The thumb of a prosthetic hand is swung by hand about an upright pivot, which also ties the palm's lower casting to its upper one. Heights are from the seat in the lower casting that the pivot is tightened against.

- Lower casting: M5.5 x 0.5 thread from 0 to 4.6 mm. Below the seat a 7.4 mm recess, 1.4 mm deep, must not be overfilled.
- A sliding cam, 5.03 mm bore, works at about 13 to 15 mm, with its spring below.
- The thumb's bracket, 5 mm bore, turns between 15.5 and 37.5 mm.
- Upper casting: a 5 mm recess from 37.6 to 38.8 mm, with an M3 screw from above that reaches 7.2 mm into the pivot.
- 40 N sideways on the thumb, 114 mm up.
- The pivot goes in from below; cam and bracket then drop on from above.
- 500 a year.

The order of assembly sets the steps. The journal is 4.96 mm, just small enough to pass up through the thread's 5 mm core, and nothing above is wider, so spring, cam and bracket drop straight on.

The bolt is held at both ends. The 40 N puts about 125 N on the upper seat and 85 N on the lower one. At the bracket's lower end that bends it with 85 x 13 = 1.1 N m, or 92 MPa. Stainless 303 bears this unhardened and resists sweat, and it turns well.

Journal and thread are cut in one chucking on a centre, so that the thumb swings true. A relief between thread and head lets the head pull up tight against its seat. The head is 7.2 mm across and 1.4 mm high, flush in its recess, with a socket for a 2.5 mm key.

The upper end stands 1.2 mm into the other casting as a spigot, and is tapped M3 for 8.2 mm to take the screw.

The model, in FreeCAD:

```python
"""Thumb bolt, head down. The seat that the brief's heights start from is at z = 18.4 here (BOLT_SEAT)."""

import math
import FreeCAD as App
import Part
from FreeCAD import Vector

SPIGOT_L = 1.2
BOLT_D = 4.96
BOLT_THREAD = 5.5
BOLT_RELIEF = 0.9
BOLT_HEAD = 7.2
BOLT_SEAT = 18.4
BOLT_TOP = 56
SPRING_SEAT = 23
LOBE_Z = 17


def spun(*profile):
    """A round body from its half section (radius, height)."""
    points = [Vector(r, 0, z) for r, z in profile]
    face = Part.Face(Part.makePolygon(points + points[:1]))
    return face.revolve(Vector(0, 0, 0), Vector(0, 0, 1), 360)


COARSE = {3: 0.5}

BOLT_END, BOLT_TIP, BOLT_KEY, BOLT_SOCKET = LOBE_Z, BOLT_TOP + SPIGOT_L, 2.5, 1.6


def bolt_profile():
    """(radius, z) from the head up: head, relief, thread, journal."""
    r, head, crest, start = BOLT_D / 2, BOLT_HEAD / 2, BOLT_THREAD / 2, BOLT_SEAT + BOLT_RELIEF
    return [
        (head - 0.3, BOLT_END),
        (head, BOLT_END + 0.3),
        (head, BOLT_SEAT),
        (crest - 0.4, BOLT_SEAT),
        (crest - 0.4, start),
        (crest, start),
        (crest, SPRING_SEAT + 0.2),
        (r, SPRING_SEAT + 0.5),
        (r, BOLT_TIP - 0.4),
        (r - 0.3, BOLT_TIP),
    ]


def bolt_holes():
    # pilot hole of the hexagon socket
    r, depth = BOLT_KEY / 2, BOLT_SOCKET + 0.6
    pilot = spun(
        (0, BOLT_END),
        (r, BOLT_END),
        (r, BOLT_END + depth),
        (0, BOLT_END + depth + 0.6 * r),
    )

    # M3 thread in the tip, 8.2 deep
    tap, tap_depth = 3, 8.2
    r, depth = (tap - COARSE[tap]) / 2, tap_depth + 3 * COARSE[tap]
    tapped = spun(
        (0, BOLT_TIP),
        (tap / 2, BOLT_TIP),
        (tap / 2, BOLT_TIP - tap_depth),
        (r, BOLT_TIP - tap_depth),
        (r, BOLT_TIP - depth),
        (0, BOLT_TIP - depth - 0.6 * r),
    )
    return [pilot, tapped]


bolt = spun((0, BOLT_END), *bolt_profile(), (0, BOLT_TIP))

# hexagon socket, BOLT_KEY across flats
corner = BOLT_KEY / 2 / math.cos(math.radians(30))
corners = [
    Vector(corner * math.cos(math.radians(60 * k)), corner * math.sin(math.radians(60 * k)), BOLT_END)
    for k in range(6)
]
socket = Part.Face(Part.makePolygon(corners + corners[:1])).extrude(Vector(0, 0, BOLT_SOCKET))
bolt = bolt.cut(socket)

for hole in bolt_holes():
    bolt = bolt.cut(hole)

result = bolt
Part.show(result)
```
